The thigh cuff has to be fixed to the knee housing's inner side, but a length rail slides between the two. Three round spacers, 10 mm across, reach through the rail's slots and stand 1 mm above it. Your bracket sits on them and carries the cuff.

Measure up from the knee's axis and across from the rail's middle. M6 screws pass through cuff, bracket and spacers at (0, 168), (16, 141) and (−16, 141). A clamp shoe, 36 × 12 and 5 thick, presses on the rail, centred 180.5 up. It is 2 mm off the middle, to one side on the left leg and to the other on the right. It must move freely in and out but must not turn while its stud is tightened. The cuff lies against the bracket's far face. With the thigh at its shortest, screw heads come down to 197.

The leg pushes with up to 110 / 0.168 = 650 N. 120 a year.

A flat plate spans the three spacers and leaves the rail free beneath it. It is laser-cut from 5 mm 7075, 60 mm wide, and runs from 128 to 192 mm above the knee, which keeps its top edge 5 mm below the screw heads at the shortest thigh.

The same plate stops the clamp shoe from turning. A window of 40.8 × 12.8 mm surrounds the shoe. Its height gives 0.8 mm of play, so the shoe can lift but not turn. Its width adds another 4 mm, because the shoe sits 2 mm to one side on the left leg and 2 mm to the other on the right; so one bracket fits both. On the rail the shoe's top stays 1 mm below the bracket's face, clear of the cuff.

The three holes are 6.6 mm. Tumbling breaks the edges, and the plate is anodised.

CAD program (FreeCAD, mm):

```python
"""Cuff bracket. It stands on three spacers, so that the inner rail slides under it. Its window keeps the clamp shoe from turning."""

import FreeCAD as App
import Part
from FreeCAD import Vector

HOUSING_L = 184
BULKHEAD_T = 8
END_T = 10
FLANGE_Z = 55
END_Z = HOUSING_L - END_T
BULKHEAD_ZS = (FLANGE_Z + BULKHEAD_T / 2, END_Z + END_T / 2)
STUDS = [(0, 168), (-16, 141), (16, 141)]  # across the rail, and from the joint's axis
SKEWER = (-2, BULKHEAD_ZS[1])
BRACKET_T = 5
BRACKET_W = 60
BRACKET_ZS = (128, 192)
SHOE, SHOE_Z, SHOE_PLAY = (36, 12, 5), 180.5, 0.8
CLEARANCE = {3: 3.4, 4: 4.5, 5: 5.5, 6: 6.6, 8: 9}


def rounded_plate(width, height, radius, y):
    """A plate on z = 0, centred on (0, y), with rounded corners."""
    plate = Part.makeBox(width, height, BRACKET_T, Vector(-width / 2, y - height / 2, 0))
    corners = [e for e in plate.Edges if e.BoundBox.ZLength > BRACKET_T / 2]
    return plate.makeFillet(radius, corners)


low, high = BRACKET_ZS
bracket = rounded_plate(BRACKET_W, high - low, 6, (low + high) / 2)
window = rounded_plate(SHOE[0] - 2 * SKEWER[0] + SHOE_PLAY, SHOE[1] + SHOE_PLAY, 2, SHOE_Z)
bracket = bracket.cut(window)
for x, y in STUDS:
    bracket = bracket.cut(Part.makeCylinder(CLEARANCE[6] / 2, BRACKET_T + 2, Vector(x, y, -1)))

result = bracket
Part.show(result)
```
